This is the upper shell of a small toy quadcopter. It covers the flight board and carries the power button. Datum: body centre on the shell's rim plane, z up, nose toward -y, in mm.

- Frame rim: a diamond about 91 x 62, its hollow sides of radius 37.35 centred on the rotors at (±44.2, ±44.2). Propellers sweep radius 34.2.
- Four 1.4 mm screws rise through 3.4 mm deck holes at (0, -32), (0, 37.5) and (±23.5, 0). Their heads bear at z -3.6, the seats for the shell's bosses lie at -2.4, screw tips at 2.4.
- Board top at z 3.9, supported from below at (0, 0.2) over a width of 8.
- Switch at (0, 3.2): stem top z 10.9, travel 0.25, 2.5 N.
- Close four 1.2 mm lead slots in the frame's wall at (±28.2, ±8.8); leads lie below z -2.4.
- A fall on the crown (83 g from 0.85 m, 0.7 J) must bypass the switch.
- 200,000 a year.

The shell must hide the board, work a switch and keep a fall off that switch. I mould it in ABS with a wall of about 1 mm. Its plan follows the frame's rim, 0.4 mm inside it, and the crown rises 14.2 mm to clear the switch and a plunger.

The button is part of the skin: a C-shaped slot 0.7 mm wide frees a round tongue, hinged toward the tail. Its plunger hangs 0.1 mm above the stem. Just ahead of the slot, on the fixed skin, a strut 8 mm wide ends 0.05 mm above the board. It lands on the supported strip before the switch reaches the end of its travel.

Four bosses, 3.2 mm at their tips, reach down to their seats at z -2.4 and give the threads 4.8 mm. Their pilot holes run on toward the skin, so that it does not sink. Four small lugs close the lead slots. Slot, posts and lugs all lie along the draw, so the mould needs no slides.

The part in build123d (millimetres):

```python
"""Canopy. The rim plane, z 0 in the brief, lies at z = 35.8 here; x and y are the same."""

from functools import cache
from math import acos, atan2, cos, degrees, hypot, pi, radians, sin, tan
from build123d import *

DRAFT = 1.0
DEEP_DRAFT = 0.6
PLAY = 0.1
ROOT_R = 0.3
ROTOR_XY = 44.2
CORNERS = {"front left": (1, -1), "rear left": (1, 1), "rear right": (-1, 1), "front right": (-1, -1)}
HOLLOW_R = 37.35
BODY_SIDE = 31.0
BODY_TIP = 45.5
NOSE_R = 5.5
BODY_TOP = 35.8
NOTCH_ANGLE = 35.5
NOTCH_W = 1.2
LUG_Z = 34.4
BODY_SCREWS = [(0, -32.0), (0, 37.5), (23.5, 0), (-23.5, 0)]
CANOPY_INSET, CANOPY_WALL = 0.4, 1.0
CROWN = [(-45.1, 0), (-44.2, 0.9), (-38, 3.4), (-30, 6.4), (-20, 9.9), (-10, 12.7), (0, 14.2), (10, 13.8), (20, 12.2), (28, 10.1), (35, 7.4), (40, 4.3), (44, 1.2), (45.1, 0)]
ARCH = [(0.2, 0.95, 0.975), (0.4, 0.77, 0.89), (0.6, 0.52, 0.74), (0.8, 0.28, 0.52), (0.94, 0.13, 0.28)]
BUTTON_Y, BUTTON_R, SLOT_W, TONGUE_HALF, TONGUE_ROOT = 5.1, 3.5, 0.7, 2.0, 10.3
CANOPY_BOSS_Z, CANOPY_PILOT_TOP, CANOPY_CORE_TOPS = 33.4, 38.7, (40.3, 40.3, 39.2, 39.2)
GROOVE_R, GROOVE_W, GROOVE_DEPTH, GROOVE_GAP = 2.4, 0.4, 0.2, 1.0
PLUNGER_GAP = 0.1
STRUT_Y, STRUT_HALF, STRUT_T, STRUT_GAP = 0.2, 4.0, 1.15, 0.05  # carries a fall on the crown past the switch to board and deck
PILOT_D = 1.1
SCREW_BOSS_D = 3.2
BOARD_T = 0.8
BOARD_Z = 38.9
BOARD_TOP = BOARD_Z + BOARD_T
SWITCH_Y = 3.2
SWITCH_H = 7.0


def level(z):
    return Plane.XY.offset(z)


def polar(r, angle, centre=(0, 0)):
    return centre[0] + r * cos(radians(angle)), centre[1] + r * sin(radians(angle))


def lobe_radius(hollow, side):
    """Radius of the side lobe that touches both hollow sides."""
    back = ROTOR_XY - side
    return (back**2 + ROTOR_XY**2 - hollow**2) / (2 * (hollow - back))


@cache
def outline(inset=0.0, tuck=0.0):
    """Plan of the body. inset moves it inward all round, tuck draws nose and tail in further, and the side lobes a little."""
    hollow, side, tip, nose = HOLLOW_R + inset, BODY_SIDE - inset - 0.3 * tuck, BODY_TIP - inset - tuck, NOSE_R - inset
    ring, lobe = (ROTOR_XY, ROTOR_XY), lobe_radius(hollow, side)
    to_lobe = 180 + degrees(atan2(ROTOR_XY, ROTOR_XY - side + lobe))
    behind = ROTOR_XY - tip + nose
    to_nose = 180 + degrees(atan2(behind, ROTOR_XY) + acos((hollow + nose) / hypot(ROTOR_XY, behind)))
    a, b, c = polar(hollow, to_lobe, ring), polar(hollow, to_nose, ring), polar(-nose, to_nose, (0, tip - nose))
    with BuildSketch() as plan:
        with BuildLine():
            for s in (1, -1):
                ThreePointArc((s * a[0], -a[1]), (s * side, 0), (s * a[0], a[1]))
                ThreePointArc((-c[0], s * c[1]), (0, s * tip), (c[0], s * c[1]))
            for sx, sy in CORNERS.values():
                p, q, r, m = [(sx * x, sy * y) for x, y in (a, b, c, polar(hollow, (to_lobe + to_nose) / 2, ring))]
                ThreePointArc(p, m, q)
                Line(q, r)
        make_face()
    return plan.face()


def drafted(plan, start, end, draft=DRAFT):
    """A plan drawn up or down from one height to another, narrowing by the draft."""
    with BuildPart() as prism:
        with BuildSketch(level(start)) as sketch:
            add(plan)
        extrude(sketch.sketch, abs(end - start), dir=(0, 0, 1 if end > start else -1), taper=draft)
    return prism.part


def rectangle(x0, x1, y0, y1, r=0.0):
    with BuildSketch() as plan:
        with Locations(((x0 + x1) / 2, (y0 + y1) / 2)):
            RectangleRounded(abs(x1 - x0), abs(y1 - y0), r) if r else Rectangle(abs(x1 - x0), abs(y1 - y0))
    return plan.face()


def pin(d, start, end, draft=0.0, at=(0, 0)):
    """A boss or core pin of diameter d at its start."""
    tip = d / 2 - abs(end - start) * tan(radians(draft))
    with BuildPart() as round_:
        with BuildSketch(Plane.XZ) as half:
            Polygon((0, start), (d / 2, start), (tip, end), (0, end), align=None)
        revolve(half.sketch, Axis.Z)
    return round_.part.moved(Location(at))


def turned(*points):
    """A polygon of (radius, height) revolved about z."""
    with BuildPart() as round_:
        with BuildSketch(Plane.XZ) as half:
            Polygon(*points, align=None)
        revolve(half.sketch, Axis.Z)
    return round_.part


def on_lobes(shape):
    """Copies of a shape that is drawn about a side lobe's centre, one at each light lead."""
    lobe = lobe_radius(HOLLOW_R, BODY_SIDE)
    return [shape.moved(Location((sx * (BODY_SIDE - lobe), 0, 0), 90 - sx * 90 + sx * sy * NOTCH_ANGLE)) for sx, sy in CORNERS.values()]


@cache
def dome(wall=0.0):
    """The canopy's outer body, or with a wall the room under it."""
    inset, base = CANOPY_INSET + 1.15 * wall, BODY_TOP - 0.4 * wall
    plan, crown = outline(inset), Edge.make_spline([Vector(0, y, h) for y, h in CROWN])
    sections, count = [], 30
    for k in range(count + 1):
        even = k / count
        spot = crown.position_at(0.004 + 0.992 * (even - 0.8 * sin(2 * pi * even) / (2 * pi)))
        y = spot.Y * (BODY_TIP - inset - 0.02) / CROWN[-1][0]
        high = spot.Z - 0.6 * wall * min(spot.Z / 3, 1)
        half = plan.intersect(Edge.make_line((0, y), (2 * BODY_SIDE, y))).edges()[0].length
        full = sin(pi / 2 * y / BODY_TIP) ** 4 if y > 0 else sin(pi / 2 * y / BODY_TIP) ** 2
        side = [(u * half, (bell + (arch - bell) * full) * high) for u, bell, arch in ARCH] + [(half, 0)]
        points = [Vector(x, y, base + z) for x, z in [*[(-x, z) for x, z in side[::-1]], (0, high), *side]]
        steps = [0, 0.11, 0.27, 0.49, 0.67, 0.84, 1]
        arch = Edge.make_spline(points, parameters=steps + [2 - s for s in steps[-2::-1]])
        sections.append(Wire([arch, Edge.make_line(points[-1], points[0])]))
    return Solid.make_loft(sections)


def button_slot():
    """The C-shaped slot that frees the button's tongue."""
    with BuildPart() as slot:
        with BuildSketch(level(BOARD_TOP + SWITCH_H)) as plan:
            for grow, mode in ((SLOT_W, Mode.ADD), (0, Mode.SUBTRACT)):
                with Locations((0, BUTTON_Y)):
                    Circle(BUTTON_R + grow, mode=mode)
                add(rectangle(-TONGUE_HALF - grow, TONGUE_HALF + grow, BUTTON_Y, TONGUE_ROOT), mode=mode)
            fillet(plan.vertices().group_by(Axis.Y)[-1], ROOT_R)
        extrude(plan.sketch, 5)
    return slot.part


@cache
def button_groove():
    """The open ring and the dash that are sunk into the button for the fingertip."""
    with BuildPart() as groove:
        with BuildSketch(level(BOARD_TOP + SWITCH_H)) as plan, Locations((0, BUTTON_Y)):
            Circle(GROOVE_R + GROOVE_W / 2)
            Circle(GROOVE_R - GROOVE_W / 2, mode=Mode.SUBTRACT)
            with Locations((0, GROOVE_R)):
                Rectangle(2 * GROOVE_GAP, GROOVE_R, mode=Mode.SUBTRACT)
                SlotOverall(4 * GROOVE_W, GROOVE_W, rotation=90)
        extrude(plan.sketch, 5)
        add(dome().moved(Location((0, 0, -GROOVE_DEPTH))), mode=Mode.SUBTRACT)
    return groove.part


def canopy_posts():
    """Screw bosses, the button's plunger and the strut before it."""
    reach, posts = BODY_TOP + 16, []
    grow = lambda z: 2 * (reach - z) * tan(radians(DEEP_DRAFT))
    for at in BODY_SCREWS:
        posts.append(pin(SCREW_BOSS_D + grow(CANOPY_BOSS_Z), reach, CANOPY_BOSS_Z, DEEP_DRAFT, at))
    tip = BOARD_TOP + SWITCH_H + PLUNGER_GAP
    posts.append(pin(1.6 + grow(tip), reach, tip, DEEP_DRAFT, (0, SWITCH_Y)))
    posts.append(drafted(rectangle(-STRUT_HALF, STRUT_HALF, STRUT_Y - STRUT_T / 2, STRUT_Y + STRUT_T / 2), reach, BOARD_TOP + STRUT_GAP, DEEP_DRAFT))
    return posts


@cache
def canopy_room():
    """The room under the canopy, down past its rim, less the posts that hang in it."""
    with BuildPart() as room:
        add(dome(CANOPY_WALL))
        add(canopy_posts(), mode=Mode.SUBTRACT)
    return room.part


def canopy_pilots():
    """Pilot holes, cored on up to the wall so that the skin does not sink."""
    r = PILOT_D / 2
    return [turned((0, CANOPY_BOSS_Z), (r, CANOPY_BOSS_Z), (r, CANOPY_PILOT_TOP), (r - 0.05, top), (0, top)).moved(Location(at)) for at, top in zip(BODY_SCREWS, CANOPY_CORE_TOPS)]


@cache
def make_canopy():
    with BuildPart() as canopy:
        add(dome())
        add(canopy_room(), mode=Mode.SUBTRACT)
        for at in BODY_SCREWS:
            add(pin(SCREW_BOSS_D + 2 * (BODY_TOP - CANOPY_BOSS_Z) * tan(radians(DEEP_DRAFT)), BODY_TOP, CANOPY_BOSS_Z, DEEP_DRAFT, at))
        # lugs close the light leads' slots
        rim, half = lobe_radius(HOLLOW_R, BODY_SIDE) - CANOPY_INSET, NOTCH_W / 2 - 1.5 * PLAY
        add(on_lobes(drafted(rectangle(rim - 1.05, rim - 0.15, -half, half), BODY_TOP, LUG_Z)))
        add([button_slot(), button_groove(), *canopy_pilots()], mode=Mode.SUBTRACT)
    return canopy.part


result = make_canopy()
```
